This seals the service hatch in the floor of a firefighting robot against hose jets (IP65) and puddles.

- The opening is 466 x 404 mm with 5 mm corner radii. The lid overlaps it by 24 mm all round, also with 5 mm corners.
- From the opening's centre, M6 screws stand at y ±214 mm, at x 0, ±122.5 and ±245, and at x ±245, y ±72.
- On each screw a loose washer, 12 mm across and 1.6 mm thick, sets the gap between hull and lid.
- The lid is offered up from below, and the washers must not drop out.
- It is opened for service and closed again many times, near hot ground.
- 100 a year.

The washers fix the closed gap at 1.6 mm, so what remains is the free thickness and a material that springs back. Closed-cell silicone sponge, 2.5 mm thick, is squeezed by 0.9 mm, or 36%. That takes up unevenness in welded sheet. Closed cells don't soak up water, and silicone stands the heat.

The frame fills the whole 24 mm overlap, 514 x 452 mm outside, in one piece, so there is no joint to leak. It is laser cut flat, without a die to pay for.

The fourteen holes are 11.6 mm, 0.4 mm smaller than the washers. The sponge grips each washer while the lid is lifted into place.

The model, in OpenSCAD:

```openscad
// Lid gasket, uncompressed. X is measured from the robot's origin, so the opening's centre is at x = -183; z = 0 is at mid-thickness.

$fn = 96;

FOAM_T = 2.5;
SEAL_BAND = 24;
HATCH_SCREW_Y = 72;
HATCH_Y = 226;
LID = [-440, 74];
CORNER_R = 5;
HOLE_D = 11.6;

function spread(first, last, count) =
    [for (k = [0 : count - 1]) first + (last - first) * k / (count - 1)];

// Points on the left, then their images on the right.
function both_hands(half) = concat(half, [for (p = half) [p[0], -p[1]]]);

function hatch_screws(ends, count) =
    let (row = spread(ends[0] + SEAL_BAND / 2, ends[1] - SEAL_BAND / 2, count))
    both_hands(concat(
        [[row[0], HATCH_SCREW_Y]],
        [for (x = row) [x, HATCH_Y - SEAL_BAND / 2]],
        [[row[count - 1], HATCH_SCREW_Y]]
    ));

LID_SCREWS = hatch_screws(LID, 5);

module hatch_outline(ends, inset = 0) {
    offset(r = CORNER_R)
        offset(delta = -CORNER_R - inset)
            translate([ends[0], -HATCH_Y])
                square([ends[1] - ends[0], 2 * HATCH_Y]);
}

module gasket(ends, screws) {
    linear_extrude(height = FOAM_T, center = true)
        difference() {
            hatch_outline(ends);
            hatch_outline(ends, SEAL_BAND);
            // its holes grip the stop washers
            for (p = screws)
                translate(p)
                    circle(d = HOLE_D);
        }
}

gasket(LID, LID_SCREWS);
```
